Under the hollow rear left arm of a toy quadcopter, this part shuts in the motor's leads and lets a red light show downward, yet it must come off again when a motor is changed. Distances run inboard along the arm from the rotor's axis, heights from the floor: the arm's rim is at z 10, its half width is 4.1 mm plus 0.083 of the distance, and its walls are 1.14 mm thick at the rim and lean in by 0.04 mm per mm of height. At 9 mm the motor's closing piece offers a ledge at z 8.95 in a slot 3 mm wide; at about 43 mm the body's lower shell passes underneath at z 7.95; the body's inside, which must stay free, begins 40.3 mm from the axis, measured square to the craft's middle plane, which lies 33° off square to the arm. Two 0.8 mm leads run 2.2 mm apart above z 9, a light board at 35.5 mm starts at z 10.15 between ribs of the arm that begin at 33.7 mm, a window's skin lies at z 16.8, and 100,000 are built a year.

Both ends already have something underneath them, so the cover needs neither screws nor glue. A 2.8 mm tongue lies on the ledge at the motor, and the lower shell's edge holds the other end with 0.05 mm of play. Once those two pieces are off, the cover lifts away.

It is a clear polycarbonate moulding, a shallow trough from z 8 to the arm's rim at z 10, with a 1.05 mm floor. The trough gives the leads room under the light board. It widens with the arm and ends on a slant, in line with the body's inside.

Two pairs of lips, each 5 mm long, stand inside the arm's walls with 0.12 mm of play and keep the cover from sliding sideways. The inner pair ends 0.3 mm short of the light board's ribs, so the tongue, which laps its ledge by 2 mm, can't slide off. A post of 2.4 by 1.2 mm rises between the two leads to just under the window.

CAD program (build123d, mm):

```python
"""Rear left cover."""

import math
from functools import cache
from build123d import *

ROTOR_X, ROTOR_Y = 54, 42
FRONT = -1
REAR = 1
LEFT = 1
SWEEP = {FRONT: 22, REAR: 33}
WALL = 1.1
PLAY = 0.15  # between mouldings
RIM_Z = 10
ARM_TOP = 17.7
ARM_HALF = 4.1
ARM_TAPER = 0.083
COVER_Z, COVER_TIP, COVER_WALL, COVER_LEDGE = 8, 9, 1.05, 2.35
COVER_LIPS, COVER_POST, COVER_TONGUE = [(12, 17), (28.4, 33.4)], 12.5, 2.8
DECK_Z = 19.4
DECK_HALF = 15
DECK_NOSE = (12, -34.3)
DECK_KNEE = -26
DECK_END = 35


def across_x(x):
    return Plane.YZ.offset(x)


def arm_place(side, end, sweeps=SWEEP):
    """The frame of an arm: on the rotor's axis at floor level, x pointing inboard."""
    sweep = math.radians(sweeps[end])
    return Location((side * ROTOR_X, end * ROTOR_Y, 0), math.degrees(math.atan2(-end * math.sin(sweep), -side * math.cos(sweep))))


def arm_half(u):
    return ARM_HALF + ARM_TAPER * u


def lofted_x(*sections):
    """A ruled solid along x through (x, right half of the section as (y, z))."""
    return Solid.make_loft([across_x(x) * Wire.make_polygon([*half, *[(-y, z) for y, z in half[::-1]]]) for x, half in sections], ruled=True)


def rib(x0, x1, y0, y1, root, tip, draft=0.6):
    """An upright block that narrows from the height root to the height tip."""
    lean = abs(tip - root) * math.tan(math.radians(draft))
    x0, x1, y0, y1 = *sorted((x0, x1)), *sorted((y0, y1))
    return Solid.make_loft([Wire.make_polygon([(x0 + e, y0 + e, z), (x1 - e, y0 + e, z), (x1 - e, y1 - e, z), (x0 + e, y1 - e, z)]) for z, e in ((root, 0), (tip, lean))], ruled=True)


def deck_plan(inset=0.0, over=0.0):
    """Plan of the deck; over runs it on past both ends."""
    x, y = DECK_NOSE
    half = [(x - inset - over * (DECK_HALF - x) / (DECK_KNEE - y), y - over), (DECK_HALF - inset, DECK_KNEE), (DECK_HALF - inset, DECK_END + over)]
    return [*half, *[(-x, y) for x, y in half[::-1]]]


@cache
def left_cover(end):
    """The clear trough that shuts an arm from below."""
    tip, floor = COVER_TIP + PLAY, COVER_Z + COVER_WALL
    trough = lofted_x(*[(u, [(arm_half(u) - 1.3, COVER_Z), (arm_half(u) - 0.45, COVER_Z + 0.9), (arm_half(u) - 0.48, RIM_Z)]) for u in (tip, 58)])
    channel = lofted_x(*[(u, [(arm_half(u) - COVER_LEDGE - 0.1, floor), (arm_half(u) - COVER_LEDGE + 0.1, RIM_Z + 3)]) for u in (tip + COVER_WALL, 59)])
    lips = [lofted_x(*[(u, [(arm_half(u) - 1.25, RIM_Z - 0.3), (arm_half(u) - 1.3, RIM_Z + 1), (arm_half(u) - 1.55, RIM_Z + 1.4)]) for u in lip]) for lip in COVER_LIPS]
    inboard = arm_place(LEFT, end).inverse() * Solid.extrude(Face(Wire.make_polygon(deck_plan(WALL + 0.2, 3))), (0, 0, DECK_Z))
    with BuildPart() as cover:
        add([trough, *lips])
        add([channel, inboard], mode=Mode.SUBTRACT)
        add(rib(COVER_TIP - 2, tip + 0.5, -COVER_TONGUE / 2, COVER_TONGUE / 2, RIM_Z, RIM_Z - COVER_WALL, 0))
        add(rib(COVER_POST - 1.2, COVER_POST + 1.2, -0.6, 0.6, floor - 0.3, ARM_TOP - 0.95))
    return cover.part


result = left_cover(REAR)
```
